A mannequin's elbow is driven by a standard servo inside the upper arm. Design the frame that holds the servo and the far pivot in line, and hangs both from the arm.

The origin is on the elbow axis, midway between the forearm fork's cheeks; y runs along the axis, z up.
- Servo: 40 × 20 mm case from z = −10 to 30, output on the axis toward −y. Its lugs seat at y = −8; the case runs back to y = 19.7. Lug holes are at z = −14.5 and 34.5, x = ±5. It must come out to the rear.
- Pivot: a shoulder screw, M3, carries a bearing that lies from y = 27 to 31 and needs 1 mm of float inward.
- Arm: a flat plastic deck at z = 54, at least 60 mm across inside.
- Forearm: swings 100° forward; stay within 35 mm of the axis below it.

A 30 N push across the hand, 300 mm away, twists the frame with 9 N m. 80 a year.

The servo's lugs and the pivot must stay in line under a 9 N m twist, so I mill the frame in one piece from 6061-T6. Its features all stand up from one flat spine and are cut from that side.

The spine is 4 mm thick and passes 0.5 mm in front of the servo. Where it is 34 mm wide, the twist shears it with 9,000 / (0.31 × 34 × 4²) = 53 MPa. Just under the pad it narrows to 33 mm, which makes that 55 MPa. The rear stays open, so the servo slides out that way.

Two blocks, 8 mm thick, give the lug screws a long M3 thread and leave 0.5 mm at each end of the case. A 5 mm leg ends at y = 26, which gives the bearing its float and clears the servo's back by 1.3 mm. A pad, 40 mm wide and 5 mm thick, meets the deck with four M3 threads. The corner under the pad has a 4.5 mm radius.

CAD program (build123d, mm):

```python
"""Elbow cradle. A spine before the servo, with two blocks for its lugs, a leg for the idler and a pad under the arm's deck. 30 N across the hand shears the spine with 55 MPa."""

from collections import namedtuple
from build123d import *

SIDES = (-1, 1)
STANDARD = (-10, 30, 20, 27.65, 3, 10)  # standard servo, 40 x 20 x 40.45, holes 49 x 10
LUG_HOLE_OUT = 4.5
Horn = namedtuple("Horn", "top d t pcd boss socket spline teeth tooth")  # a disc horn with four M3, and the spline that it fits
HORN = Horn(top=20, d=20, t=2.5, pcd=14, boss=9, socket=3.5, spline=5.9, teeth=25, tooth=0.3)  # 25T, of the standard servo
FORK_IN = 28
ELBOW_LUGS = HORN.top - FORK_IN
IDLER_FLOAT = 1
IDLER_Y = FORK_IN - 1
CRADLE_REAR = -9
CRADLE_WEB = 10.5
CRADLE_FRONT = 14.5
CRADLE_TOP = 54
CRADLE_PAD_T = 5
CRADLE_PAD_W = 40
CRADLE_R = 4.5
CRADLE_LEG, CRADLE_LEG_T, CRADLE_LEG_W, LUG_BLOCK_T, LUG_BLOCK_W = IDLER_Y - IDLER_FLOAT, 5, 18, 8, 8.5
CRADLE_SCREWS = [(x, side * 15) for x in (-4.5, 6.5) for side in SIDES]


def facing(origin, way):
    """A place whose z points that way."""
    return Location(Plane(origin, z_dir=way))


def idler_at(y):
    return facing((0, y, 0), (0, 1, 0))


def lug_holes(servo, z=0):
    return [Pos(x, side * servo[5] / 2, z) for x in (servo[0] - LUG_HOLE_OUT, servo[1] + LUG_HOLE_OUT) for side in SIDES]


ELBOW_SERVO = Location(Plane((0, ELBOW_LUGS, 0), x_dir=(0, 0, 1), z_dir=(0, -1, 0)))


def cradle_holes():
    """M3, each through a wall of that thickness: for the idler, the servo's lugs, and the screws from the arm's deck."""
    return [(idler_at(CRADLE_LEG), CRADLE_LEG_T), *((ELBOW_SERVO * p, LUG_BLOCK_T) for p in lug_holes(STANDARD)), *((Pos(*p, CRADLE_TOP), CRADLE_PAD_T) for p in CRADLE_SCREWS)]


LUG_BLOCKS = (STANDARD[0] - 0.5 - LUG_BLOCK_W, STANDARD[1] + 0.5)  # z of their lower sides
CRADLE_PAD = CRADLE_TOP - CRADLE_PAD_T
CRADLE_OUTLINE = [(ELBOW_LUGS, CRADLE_PAD), (ELBOW_LUGS, LUG_BLOCKS[0]), (ELBOW_LUGS + LUG_BLOCK_T, LUG_BLOCKS[0]), (CRADLE_LEG, -CRADLE_LEG_W / 2), (CRADLE_LEG, CRADLE_PAD - 6),
                  (CRADLE_PAD_W / 2, CRADLE_TOP), (-CRADLE_PAD_W / 2, CRADLE_TOP), (-CRADLE_PAD_W / 2, CRADLE_PAD)]

with BuildPart() as cradle:
    with BuildSketch(Plane.YZ.offset(CRADLE_WEB)):
        Polygon(*CRADLE_OUTLINE, align=None)
        fillet(vertices().sort_by_distance(CRADLE_OUTLINE[0])[0], CRADLE_R)
    extrude(amount=CRADLE_FRONT - CRADLE_WEB)
    with BuildSketch(Plane.YZ.offset(CRADLE_REAR)):
        with Locations(*((ELBOW_LUGS, z) for z in LUG_BLOCKS)):
            Rectangle(LUG_BLOCK_T, LUG_BLOCK_W, align=(Align.MIN, Align.MIN))
        with Locations((CRADLE_LEG, 0)):
            Rectangle(CRADLE_LEG_T, CRADLE_LEG_W, align=(Align.MAX, Align.CENTER))
        with Locations((0, CRADLE_PAD)):
            Rectangle(CRADLE_PAD_W, CRADLE_PAD_T, align=(Align.CENTER, Align.MIN))
    extrude(amount=CRADLE_WEB - CRADLE_REAR)
    for at, wall in cradle_holes():
        with Locations(at):
            Hole(3 / 2, wall)

result = cradle.part
```
